Datum: the joint face with the pod below, z up along the rotor axis.
- Carries the stator and bearings of a drone's outrunner motor, and is the lid of the pod that holds its controller.
- Pod: 84 mm outside, with a 1.5 mm high spigot of about 80.5 mm; four M3 screws from below on a 34.5 mm radius, at 45° to x and y.
- Stator: 30 mm bore, 15 mm high, lower face at z = 11. It is bonded.
- Two bearings, 10 × 22 × 6 mm, with inner rings 12.5 mm apart on the shaft. The upper bearing's top is at z = 28.5. A 1.5 mm high wave spring preloads them.
- The turning steel ring, 68 mm across, reaches down to z = 6.
- Three insulated pins, 5.9 mm thick, pass through at x = 22, y = −11.5, 0 and 11.5.
- Loads: 117 N upward, 3.5 N·m.
- Outdoors, 3,000 a year.

Everything that must run true is round and shares one axis, so the part is turned from 6061, which also leads the stator's heat away.

Both bearings sit in one 22.01 mm bore, open from below, so they line up by themselves. The bore ends in a lip 1.5 mm thick. Upward thrust presses the upper bearing against it: 117 N / (π × 22 × 1.5 mm²) = 1.1 MPa. A groove near the bottom takes the retaining ring behind the wave spring.

The tower outside is 29.96 mm, a bonding fit for the stator, with a shoulder at z = 11. The 3.5 N·m load the glue with about 0.17 MPa.

The flange is 5 mm thick. That gives the M3 threads 5 mm and leaves 1 mm under the turning ring. Its rim hangs over the pod's spigot and sheds rain. Three 6 mm holes take the pins.

CAD program (FreeCAD, mm):

```python
"""Motor base. Here z = 0 lies 8 mm below the joint face with the pod."""

import math
import FreeCAD as App
import Part
from FreeCAD import Vector

POD_D = 84
POD_TOP = 8
POD_LIP = 1.5
POD_SCREW_R = 34.5
PHASE_X = 22
PHASE_PITCH = 11.5
PHASE_HOLE = 6
BEARING_OD = 22
BEARING_W = 6
BEARING_Z = (12, 30.5)
BEARING_SEAT = BEARING_OD + 0.01
PRELOAD_H = 1.5
BASE_TOP, TOWER_TOP, LIP_D = 13, 38, 19
RING_GROOVE_D, RING_GROOVE_W = 23, 1.1  # DIN 472 for a 22 bore
STATOR_ID = 30
STATOR_Z = 19
BOND = 0.04  # play of a bonded seat, off the inner part


def polar(r, degrees):
    return r * math.cos(math.radians(degrees)), r * math.sin(math.radians(degrees))


def turned(points):
    """Revolves (radius, z) about Z."""
    wire = Part.makePolygon([Vector(r, 0, z) for r, z in points + points[:1]])
    return Part.Face(wire).revolve(Vector(0, 0, 0), Vector(0, 0, 1), 360)


POD_SCREWS = [polar(POD_SCREW_R, 45 + 90 * k) for k in range(4)]
PHASE_SPOTS = [(PHASE_X, row * PHASE_PITCH) for row in (1, 0, -1)]


def base_profile():
    """The motor base's finished section, from the lip of its bore round the outside to the groove."""
    r, bore, seat = POD_D / 2, BEARING_SEAT / 2, (STATOR_ID - BOND) / 2
    low, high, skirt = BEARING_Z[0] - PRELOAD_H, BEARING_Z[1] + BEARING_W, POD_TOP - POD_LIP + 0.1
    return [(LIP_D / 2, high), (LIP_D / 2, TOWER_TOP), (seat - 0.5, TOWER_TOP), (seat, TOWER_TOP - 0.5), (seat, STATOR_Z), (seat + 2, STATOR_Z), (seat + 2, BASE_TOP + 1),
            (seat + 3, BASE_TOP), (r - 4.5, BASE_TOP), (r, BASE_TOP - 3), (r, skirt), (r - 1.55, skirt), (r - 1.55, POD_TOP), (bore + 0.4, POD_TOP), (bore, POD_TOP + 0.4),
            (bore, low - RING_GROOVE_W), (RING_GROOVE_D / 2, low - RING_GROOVE_W), (RING_GROOVE_D / 2, low), (bore, low), (bore, high)]


base = turned(base_profile())
for x, y in POD_SCREWS:
    base = base.cut(Part.makeCylinder(1.5, BASE_TOP - POD_TOP, Vector(x, y, POD_TOP)))
for x, y in PHASE_SPOTS:
    base = base.cut(Part.makeCylinder(PHASE_HOLE / 2, BASE_TOP - POD_TOP, Vector(x, y, POD_TOP)))

result = base
Part.show(result)
```
